- Joins a servo motor to its machine and carries the main bearing and the shaft seal.
- Datum: mounting face, z = 0, positive toward the machine.
- Machine: FF165, spigot 130 j6 x 3.5 mm, four M10 screws on a 165 mm circle.
- Bearing 40 x 80 x 18 mm, z = -14 to -32. A flat cap behind it clamps the outer ring with four M4 x 12 screws on a 94 mm circle.
- Seal 40 x 52 x 7 mm. A hub may be drawn up to z = 0 and must not touch it.
- Housing: joint at z = -17, bore 124 mm and 9 mm deep, O-ring 120 x 2 mm, 3 mm dowel 66.5 mm above the axis.
- Four M6 bolts at ±61.5, ±35.5 mm end at z = -7 and pull 5 kN each.
- Bearing load 2,050 N radially; torque 33 Nm.
- Oil in front; IP65. 6,000 a year.

Bearing, seal and spigot must share one axis, while the rest is only structure. I die-cast the shield in A380 and turn just the seats and joint faces.

The flange is 140 mm square and 15 mm thick. A 4.5 mm web, partly conical, ties it to the bearing hub, with eight ribs on each side, about 3.1 mm thick in front and 3.5 mm behind. Pockets in the mounting face and the joint face core the thick corners, which would otherwise cast porous.

The seal's seat begins at z = -1.5, behind any hub. The bearing hub ends at z = -31.85, so the ring stands 0.15 mm proud and the cap clamps the ring before it meets the hub. Bearing pressure is low: 2,050/(80 × 18) = 1.4 MPa.

The M6 threads are 12 mm deep. The bolts use 10 mm of that, 1.7 diameters, which suits aluminium.

CAD program (build123d, mm):

```python
"""Front shield."""

import functools
import math
from build123d import *

FRAME = 140
PANEL, VALLEY_R, EDGE_R = 92, 10, 1
CHAMBER_FROM, CHAMBER_TO, CHAMBER_TOP, CHAMBER_INNER_R, CHAMBER_R = 20, 43.5, 65.7, 64.5, 1.5  # the housing's hollows; the shield's own pockets, below, share only the inner radius, the corner radius and, at top and bottom, the end
REGISTER_D, REGISTER_L, REGISTER_PLAY = 124, 8, 0.04
CASE_GROOVE_D = 120.9
CASE_GROOVE_W = 2.8
CASE_GROOVE_AT = 2.4
TIE_X = 61.5
TIE_Y = 35.5
TIE_SPOTS = [(sx * TIE_X, sy * TIE_Y) for sx in (-1, 1) for sy in (1, -1)]
DOWEL_D = 3
DOWEL_IN = 6
DOWEL_Y = 66.5
LEAD_IN = 0.5
CHAMFER = (LEAD_IN, LEAD_IN)
STOCK = 0.5  # on the faces of castings that are machined
DRAFT = 1
CORE_DRAFT = 2
POCKET_DRAFT = 3
WEB = 4.5
FLANGE_T, FLANGE_R, FRONT_T = 15, 12, 17
SPIGOT_D, SPIGOT_H, SPIGOT_BORE = 130, 3.5, 125
MOUNT_PCD, MOUNT_HOLE, MOUNT_CORE = 165, 11, 9.6
DISH_DEPTH, SEAL_BOSS_D, RING_BORE = 6, 62, 116
DISH_CONE, DISH_RIM_DEPTH, FRONT_RIBS = (36, 45), 12.5, 8  # between these radii the web falls away as a cone, which keeps hub and rim thin
FACE_POCKET, FACE_POCKET_DEPTH, MOUNT_BOSS_D, TIE_BOSS_D = (46, 66.5), 10.5, 17, 12  # the corners are cored from the mounting face, between these sizes
SEAL_D, SEAL_W, SEAL_LIP_BORE = 52, 7, 46
SEAL_FACE = -1.5  # boss and seal lie behind the shaft's shoulder, clear of a hub that is drawn home
SEAL_FLOOR = SEAL_FACE - SEAL_W
FRONT_BEARING, FRONT_BEARING_AT = (40, 80, 18), -14  # 6208
FRONT_BEARING_END, CAP_NIP = FRONT_BEARING_AT - FRONT_BEARING[2], 0.15  # the ring stands proud of its seat, so the cap clamps even the narrowest
FRONT_HUB_END = FRONT_BEARING_END + CAP_NIP
FRONT_HUB_D, FRONT_SHOULDER_D, RIB_T, FRONT_RIB_END, POCKET_DEPTH = 90, 72, 3, -21, 12
TOP_POCKET, SIDE_POCKET, TIE_CORE = (15, CHAMBER_TO, 66.7), (15, 29, 66.7), 4.6  # pockets in the joint face: from, to, outer face; cored leads for the drill
CAP_PCD = 94
CAP_BOSS_D = 8.4
TIE_TAP = (6, 1, 12, 14)
CAP_TAP = (4, 0.7, 10.5, 12)
DRILL_POINT = 140
BELOW, ABOVE = (Align.CENTER, Align.CENTER, Align.MAX), (Align.CENTER, Align.CENTER, Align.MIN)


def lean(height, degrees):
    return height * math.tan(math.radians(degrees))


def polar(radius, degrees):
    return radius * math.cos(math.radians(degrees)), radius * math.sin(math.radians(degrees))


def turned(x, y, degrees):
    c, s = polar(1, degrees)
    return x * c - y * s, x * s + y * c


def outline(points, plane=Plane.XY):
    """A face through (u, v) or (u, v, corner radius)."""
    with BuildSketch() as sketch:
        Polygon(*[p[:2] for p in points], align=None)
        for radius in {p[2] for p in points if len(p) > 2}:
            corners = [Vector(p[:2]) for p in points if p[2:] == (radius,)]
            fillet([v for v in sketch.vertices() if any((Vector(v) - c).length < 1e-6 for c in corners)], radius)
    return plane * sketch.sketch


def half_section(points):
    """A face through (radius, z), to be revolved about z."""
    return outline(points, Plane.XZ)


def drill_tip(d):
    return lean(d / 2, 90 - DRILL_POINT / 2)


def bored(steps):
    """A blind hole down from z = 0: (diameter, depth) steps that end in the drill's point."""
    points, top = [(0, 0)], 0
    for d, depth in steps:
        points += [(d / 2, -top), (d / 2, -depth)]
        top = depth
    with BuildPart() as hole:
        revolve(half_section(points + [(0, -top - drill_tip(d))]), Axis.Z)
    return hole.part


def tapped(thread, pitch, thread_depth, drill_depth):
    return bored([(thread, thread_depth), (thread - pitch, drill_depth)])


DOWEL_SEAT = [(DOWEL_D, DOWEL_IN + 0.5), (DOWEL_D - 0.2, DOWEL_IN + 1.5)]


def recessed_square():
    """The casing's section: four panels, with the corners recessed for the mounting screws."""
    half, edge = FRAME / 2, PANEL / 2
    corner = [(half, edge, EDGE_R), (edge, edge, VALLEY_R), (edge, half, EDGE_R)]
    return [(*turned(x, y, 90 * k), r) for k in range(4) for x, y, r in corner]


def chambers(turns, start=CHAMBER_FROM, end=CHAMBER_TO, top=CHAMBER_TOP):
    """The hollows on both sides of a panel, for the panels turned by these angles."""
    with BuildSketch() as pair:
        with Locations(*[(side * (start + end) / 2, top) for side in (1, -1)]):
            Rectangle(end - start, top / 2, align=(Align.CENTER, Align.MAX))
        Circle(CHAMBER_INNER_R, mode=Mode.SUBTRACT)
        fillet(pair.vertices(), CHAMBER_R)
    with BuildSketch() as sketch:
        for turn in turns:
            add(pair.sketch, rotation=turn)
    return sketch.sketch


def spigot_cut(way, reach=90):
    """What the lathe takes from a shield's joint face (z = 0) and its spigot, which points along way."""
    r, root, end = (REGISTER_D - REGISTER_PLAY) / 2, CASE_GROOVE_D / 2, REGISTER_L
    points = [(reach, 0), (r, 0), (r, CASE_GROOVE_AT), (root, CASE_GROOVE_AT), (root, CASE_GROOVE_AT + CASE_GROOVE_W), (r, CASE_GROOVE_AT + CASE_GROOVE_W),
              (r, end - LEAD_IN), (r - LEAD_IN, end), (RING_BORE / 2 - 1, end), (RING_BORE / 2 - 1, end + 1), (reach, end + 1)]
    return half_section([(u, way * v) for u, v in points])


def seat_cut(d, mouth, floor, ramp=CHAMFER):
    """A bored seat from z = mouth to z = floor, with its lead-in."""
    way, (out, along) = 1 if mouth > floor else -1, ramp
    return half_section([(0, floor), (d / 2, floor), (d / 2, mouth - way * along), (d / 2 + out + out / along, mouth + way), (0, mouth + way)])


@functools.cache
def face_pockets():
    """The hollows in the mounting face, between the spigot and the bosses of mounting screws and tie bolts."""
    near, far = FACE_POCKET
    with BuildPart() as pockets:
        with BuildSketch(Plane.XY.offset(STOCK)) as sketch:
            with Locations((near, TIE_Y)):
                Rectangle(far - near, far - TIE_Y, align=Align.MIN)
            Circle(far, mode=Mode.SUBTRACT)
            with Locations((TIE_X, TIE_Y)):
                Circle(TIE_BOSS_D / 2, mode=Mode.SUBTRACT)
            with Locations(tuple(at - MOUNT_BOSS_D / 2 for at in polar(MOUNT_PCD / 2, 45))):
                RectangleRounded(2 * MOUNT_BOSS_D, 2 * MOUNT_BOSS_D, MOUNT_BOSS_D / 2, align=Align.MIN, mode=Mode.SUBTRACT)
            fillet(sketch.vertices(), CHAMBER_R)
        extrude(amount=-FACE_POCKET_DEPTH - STOCK, taper=POCKET_DRAFT)
        mirror(about=Plane.XZ)
        mirror(about=Plane.YZ)
    return pockets.part


@functools.cache
def front_shield_casting():
    back, floor, rim_floor, hub_end = -FRONT_T - STOCK, -DISH_DEPTH - WEB, -DISH_RIM_DEPTH - WEB, FRONT_HUB_END - STOCK
    spigot, ring, seat = SPIGOT_D / 2 + STOCK, REGISTER_D / 2 + STOCK, FRONT_BEARING[1] / 2 - 0.3
    top, ring_end, shoulder = SPIGOT_H + STOCK, back - REGISTER_L, FRONT_BEARING_AT - STOCK
    with BuildPart() as casting:
        with BuildSketch(Plane.XY.offset(STOCK)):
            RectangleRounded(FRAME, FRAME, FLANGE_R)
        extrude(amount=-FLANGE_T - STOCK, taper=DRAFT)
        fillet(casting.edges().group_by(Axis.Z)[0], EDGE_R)
        extrude(outline(recessed_square(), Plane.XY.offset(STOCK)), STOCK - back, dir=(0, 0, -1), taper=DRAFT)
        # spigot, register ring and bearing hub
        revolve(half_section([(0, top), (spigot, top), (spigot + lean(top, CORE_DRAFT), 0), (ring + lean(REGISTER_L, DRAFT), back + 1), (ring, ring_end),
                              (FRONT_HUB_D / 2 + 1, ring_end), (FRONT_HUB_D / 2 + 1, hub_end), (0, hub_end)]), Axis.Z)
        # dish in front and pocket behind
        revolve(half_section([(0, top), (0, SEAL_FACE), (SEAL_BOSS_D / 2, SEAL_FACE, 1), (SEAL_BOSS_D / 2 + lean(DISH_DEPTH, 4), -DISH_DEPTH, 1.5),
                              (DISH_CONE[0], -DISH_DEPTH, 2), (DISH_CONE[1], -DISH_RIM_DEPTH, 2),
                              (SPIGOT_BORE / 2 - lean(top + DISH_RIM_DEPTH, POCKET_DRAFT), -DISH_RIM_DEPTH, 1.5), (SPIGOT_BORE / 2, top)]), Axis.Z, mode=Mode.SUBTRACT)
        revolve(half_section([(FRONT_HUB_D / 2, hub_end), (FRONT_HUB_D / 2 + lean(rim_floor - hub_end, CORE_DRAFT), rim_floor, 1.5),
                              (RING_BORE / 2 - lean(rim_floor - hub_end, CORE_DRAFT), rim_floor, 1.5), (RING_BORE / 2, hub_end)]), Axis.Z, mode=Mode.SUBTRACT)
        # ribs on both sides of the web, the bosses for the bearing cap, and the stepped core through the middle
        for inner, outer, start, end in ((DISH_CONE[0], SPIGOT_BORE / 2, rim_floor + 1, -DISH_DEPTH - 1), (FRONT_HUB_D / 2, RING_BORE / 2, rim_floor + 1, FRONT_RIB_END)):
            with BuildSketch(Plane.XY.offset(start)):
                with PolarLocations((inner + outer) / 2, FRONT_RIBS, 180 / FRONT_RIBS):
                    Rectangle(outer - inner + 2, RIB_T + 0.8)
            extrude(amount=end - start, taper=POCKET_DRAFT)
        with Locations((0, 0, hub_end)), PolarLocations(CAP_PCD / 2, 4):
            Cone(CAP_BOSS_D / 2, CAP_BOSS_D / 2 + lean(rim_floor + 1 - hub_end, CORE_DRAFT), rim_floor + 1 - hub_end, align=ABOVE)
        revolve(half_section([(0, SEAL_FACE), (SEAL_D / 2 - 0.3, SEAL_FACE), (SEAL_D / 2 - 0.7, SEAL_FLOOR + STOCK), (SEAL_LIP_BORE / 2, SEAL_FLOOR + STOCK),
                              (SEAL_LIP_BORE / 2 + 0.2, floor), (FRONT_SHOULDER_D / 2 - 0.3, floor, 1), (FRONT_SHOULDER_D / 2, shoulder),
                              (seat - 0.45, shoulder), (seat, hub_end), (0, hub_end)]), Axis.Z, mode=Mode.SUBTRACT)
        for pockets in (chambers((0, 180), *TOP_POCKET), chambers((90, 270), *SIDE_POCKET)):
            extrude(Plane.XY.offset(back) * pockets, POCKET_DEPTH, dir=(0, 0, 1), taper=POCKET_DRAFT, mode=Mode.SUBTRACT)
        add(face_pockets(), mode=Mode.SUBTRACT)
        with Locations(*[(x, y, back) for x, y in TIE_SPOTS]):
            Cone(TIE_CORE / 2, TIE_CORE / 2 - lean(POCKET_DEPTH, POCKET_DRAFT), POCKET_DEPTH, align=ABOVE, mode=Mode.SUBTRACT)
        with Locations((0, 0, STOCK)), PolarLocations(MOUNT_PCD / 2, 4, 45):
            Cone(MOUNT_CORE / 2, MOUNT_CORE / 2 + lean(FLANGE_T + STOCK, CORE_DRAFT), FLANGE_T + STOCK, align=BELOW, mode=Mode.SUBTRACT)
    return casting.part


spigot, inner = SPIGOT_D / 2, SPIGOT_BORE / 2 - 1
with BuildPart() as shield:
    add(front_shield_casting())
    revolve(half_section([(FRAME, 0), (spigot, 0), (spigot, SPIGOT_H - LEAD_IN), (spigot - LEAD_IN, SPIGOT_H), (inner, SPIGOT_H), (inner, SPIGOT_H + 1),
                          (FRAME, SPIGOT_H + 1)]), Axis.Z, mode=Mode.SUBTRACT)
    revolve(seat_cut(SEAL_D, SEAL_FACE, SEAL_FLOOR), Axis.Z, mode=Mode.SUBTRACT)
    revolve(Pos(0, 0, -FRONT_T) * spigot_cut(-1), Axis.Z, mode=Mode.SUBTRACT)
    split(bisect_by=Plane.XY.offset(FRONT_HUB_END))
    revolve(seat_cut(FRONT_BEARING[1], FRONT_HUB_END, FRONT_BEARING_AT), Axis.Z, mode=Mode.SUBTRACT)
    with PolarLocations(MOUNT_PCD / 2, 4, 45):
        Hole(MOUNT_HOLE / 2)
    with Locations(*[Pos(x, y, -FRONT_T) * Rot(180, 0, 0) for x, y in TIE_SPOTS]):
        add(tapped(*TIE_TAP), mode=Mode.SUBTRACT)
    with Locations(Pos(0, 0, FRONT_HUB_END) * Rot(180, 0, 0)), PolarLocations(CAP_PCD / 2, 4):
        add(tapped(*CAP_TAP), mode=Mode.SUBTRACT)
    with Locations(Pos(0, DOWEL_Y, -FRONT_T) * Rot(180, 0, 0)):
        add(bored(DOWEL_SEAT), mode=Mode.SUBTRACT)

result = shield.part
```
